Needed: 800 small gears a year, each carried on a servo motor's shaft to drive a 60-tooth gear of module 1.5 at 20°, at 60 mm centres. From the motor's mounting face, the 14 mm shaft with its 5 mm key ends at 31 mm, the driven teeth lie between 18 and 30 mm, and the motor's own pilot takes up the first 3 mm. Torque peaks at 9.5 N m in both directions, speed reaches 4,140 rpm in grease, and the hole round the shaft is 36 mm wide.

At 60 mm centres a 60-tooth wheel leaves 20 teeth: 30 mm on the pitch circle and 33 mm over the tips, which passes the 36 mm hole.

The teeth are 14 mm wide, 1 mm past the driven gear on each side, so small errors of position cost no contact. The peak tooth force is 9.5 / 0.015 = 633 N, or about 110 MPa in bending over the shared 12 mm. Surface pressure is the harder load, so the part is hobbed from 16MnCr5, case hardened and ground.

A 24 mm hub, 11 mm long, points toward the motor and ends 3 mm short of its pilot. It takes an M4 set screw that keeps the pinion from sliding, while the key carries the torque. The screw lies opposite the keyway, where the hub wall is 5 mm rather than 2.7 mm.

CAD program (FreeCAD, mm):

```python
"""Pinion. Its toothed end, z = 0, is flush with the shaft's end, 31 mm from the motor's mounting face; +z points toward the motor."""

import math
import FreeCAD as App
import Part
from FreeCAD import Vector

MODULE = 1.5
PINION_TEETH = 20
BACKLASH = 0.08
PINION_FACE, PINION_HUB, PINION_HUB_D = 14, 11, 24


def polar(radius, angle):
    return Vector(radius * math.cos(math.radians(angle)), radius * math.sin(math.radians(angle)), 0)


def spur_outline(teeth):
    """Involute teeth, 20 degrees; one tooth lies on +x."""
    pitch = MODULE * teeth / 2
    base, tip, root = pitch * math.cos(math.radians(20)), pitch + MODULE, pitch - 1.25 * MODULE

    def involute(r):
        a = math.acos(min(base / r, 1))
        return math.tan(a) - a

    def flank(r, side, turn):
        return polar(r, turn + side * math.degrees((math.pi * MODULE / 2 - BACKLASH) / 2 / pitch + involute(pitch) - involute(r)))

    start, edges = max(base, root), []
    for turn in (360 * k / teeth for k in range(teeth)):
        if start > root:
            edges.append(Part.LineSegment(flank(root, -1, turn), flank(start, -1, turn)).toShape())
        edges.append(Part.Arc(*(flank(r, -1, turn) for r in (start, pitch, tip))).toShape())
        edges.append(Part.Arc(flank(tip, -1, turn), polar(tip, turn), flank(tip, 1, turn)).toShape())
        edges.append(Part.Arc(*(flank(r, 1, turn) for r in (tip, pitch, start))).toShape())
        if start > root:
            edges.append(Part.LineSegment(flank(start, 1, turn), flank(root, 1, turn)).toShape())
        edges.append(Part.LineSegment(flank(root, 1, turn), flank(root, -1, turn + 360 / teeth)).toShape())
    return Part.Face(Part.Wire(edges))


PINION_BORE, KEY_W = 14, 5  # the pinion fits motors S and U, whose shafts are alike
KEYWAY_TO = PINION_BORE / 2 + 2.3  # DIN 6885


def pinion_cuts():
    """The set screw lies opposite the key, where the hub is thickest."""
    size, depth, above = 4, (PINION_HUB_D - PINION_BORE) / 2 + 1.5, 1
    mouth = Vector(-PINION_HUB_D / 2 - above, 0, PINION_FACE + PINION_HUB / 2)
    return Part.makeCylinder(size / 2, depth + above, mouth, Vector(1, 0, 0))


pinion = spur_outline(PINION_TEETH).extrude(Vector(0, 0, PINION_FACE))
pinion = pinion.fuse(Part.makeCylinder(PINION_HUB_D / 2, PINION_FACE + PINION_HUB)).removeSplitter()
pinion = pinion.cut(Part.makeCylinder(PINION_BORE / 2, 60, Vector(0, 0, -30)))
pinion = pinion.cut(Part.makeBox(KEYWAY_TO, KEY_W, 60, Vector(0, -KEY_W / 2, -30)))
pinion = pinion.cut(pinion_cuts())

result = pinion.removeSplitter()
Part.show(result)
```
